A spring-driven toggle snaps our breaker's contacts shut. Its lower half is a pair of links, one at each side of the middle plane, and this is one of them. It joins two 4 mm steel pins, 17 mm apart, and turns on both.

Room across, measured from the middle plane: at the arm's pin, 2.0 mm (the arm) to 3.3 mm (the carrier's wall). At the knee pin, 2.1 mm (the upper link) to 3.45 mm (the main spring).

The highest load comes in a short circuit, when the contacts push back. The springs pull the knee with 74 N crosswise and 126 N away from the arm, and it stands 1.11 mm out of line. The toggle therefore folds once the pair carries (74 x 17 / 1.11 - 126) / 2 = 500 N. Each link takes half of that. The pivots are greased once and work a few times a month for 20 years. Quantity: 100,000 a year.

Only 1.3 mm is free between the arm and its carrier, so the link is 1 mm thick, and its strength has to come from the material and the width. It is pierced and blanked from C45 steel, then zinc plated. Piercing both holes in one die keeps the 17 mm between them the same in every link, so the pair shares the load.

The pins press on the edges of the holes with 250 N / (4 x 1 mm) = 63 MPa, which C45 bears easily. Thin as it is, the link does not buckle. Its slenderness of 17 / 0.289 = 59 is too low for Euler's formula, so Johnson's applies, with 340 MPa as the yield point of C45: 7.5 x 340 x (1 - 340 x 59² / (4π² x 205,000)) = 2.2 kN, almost nine times the load.

The width of 7.5 mm leaves 1.7 mm of steel beside each hole, and the ends are round about the pins, so they turn in the least space. The holes are 4.1 mm, as 0.1 mm of play lets the toggle snap freely.

The part in CadQuery (millimetres):

```python
"""Lower link."""

import cadquery as cq

LINK_T = 1
PIN_D = 4
PIN_PLAY = 0.1
LINK_L = 17
LINK_W = 7.5
PIN_HOLE = PIN_D + PIN_PLAY

result = (
    cq.Workplane("XY")
    .center(LINK_L / 2, 0)
    .slot2D(LINK_L + LINK_W, LINK_W)
    .pushPoints([(-LINK_L / 2, 0), (LINK_L / 2, 0)])
    .circle(PIN_HOLE / 2)
    .extrude(LINK_T / 2, both=True)
)
```
